Crews push a battery into a robot from the side, blind, onto a plug at the inner end of its bay. Design the piece that steers the battery and carries the plug.

Coordinates in mm: x forward, y outward from the robot's middle plane, z up from the aluminium floor plate.

- The battery is 112 wide and 62 high, centred at x = -30. Seated, its inner end is at y = 135. A rib already guides its front side.
- The plug's flange, 42 x 26, mounts from the inner side in the plane y = 131.2, with its axis at x = -30, z = 25.5. Its collar, 21.6 in diameter, reaches out to y = 135, and the battery must seat on that alone.
- The flange has M3 threads 17 to each side of the axis.
- Take a 100 N push; join the floor for good.
- 25 needed a year.

Two faces are wanted at right angles, one beside the battery and one behind it, so a single bend in sheet does the job. The piece is laser-cut from 2.28 mm 5052 and welded to the floor plate. The bend, with a 3 mm inside radius, lets each leg brace the other against the push.

Both legs are 110 mm long and 45 mm high. The side leg runs 0.5 mm from the battery, close enough to bring it onto the plug.

The back leg's outer face is at y = 133.5, so it stays 1.5 mm behind the seated battery and the collar takes the push. That gap is too small for screw heads, so the two M3 holes are countersunk from the battery's side. A 22 mm hole passes the collar with 0.2 mm all round.

CAD program (CadQuery, mm):

```python
"""Right guide. Here y points to the robot's left, so the brief's outward y is -y."""

import cadquery as cq

CLEAR = {2: 2.4, 2.5: 2.9, 3: 3.4, 4: 4.5, 5: 5.5, 6: 6.6}
SINK = 2.24  # ISO 10642: head over thread
SKIRT_T = 2.28
BATTERY, BATTERY_X, BATTERY_Y = (112, 127, 62), -30, 135  # BB-2590 case
GUIDE_H, GUIDE_L, GUIDE_R = 45, 110, 3
BATTERY_PLUG_D, BATTERY_PLUG_Z, BATTERY_PLUG_SCREWS, BATTERY_OFF = 22, 25.5, [(-17, 0), (17, 0)], 1.5

GUIDE_X, GUIDE_Y = BATTERY_X - BATTERY[0] / 2 - 0.5 - SKIRT_T, BATTERY_Y - BATTERY_OFF - SKIRT_T


def make_right_guide():
    outer = (GUIDE_X, -GUIDE_Y)
    inner = (GUIDE_X + SKIRT_T, -GUIDE_Y - SKIRT_T)
    guide = (
        cq.Workplane("XY")
        .polyline([
            outer,
            (GUIDE_X + GUIDE_L, outer[1]),
            (GUIDE_X + GUIDE_L, inner[1]),
            inner,
            (inner[0], -GUIDE_Y - GUIDE_L),
            (outer[0], -GUIDE_Y - GUIDE_L),
        ])
        .close()
        .extrude(GUIDE_H)
        .edges(cq.selectors.NearestToPointSelector((*inner, GUIDE_H / 2)))
        .fillet(GUIDE_R)
        .edges(cq.selectors.NearestToPointSelector((*outer, GUIDE_H / 2)))
        .fillet(GUIDE_R + SKIRT_T)
    )
    plug = cq.Workplane("XZ", origin=(BATTERY_X, inner[1], BATTERY_PLUG_Z))
    return (
        guide.copyWorkplane(plug)
        .hole(BATTERY_PLUG_D, SKIRT_T)
        .pushPoints(BATTERY_PLUG_SCREWS)
        .cskHole(CLEAR[3], SINK * 3, 90, SKIRT_T)
    )


result = make_right_guide()
```
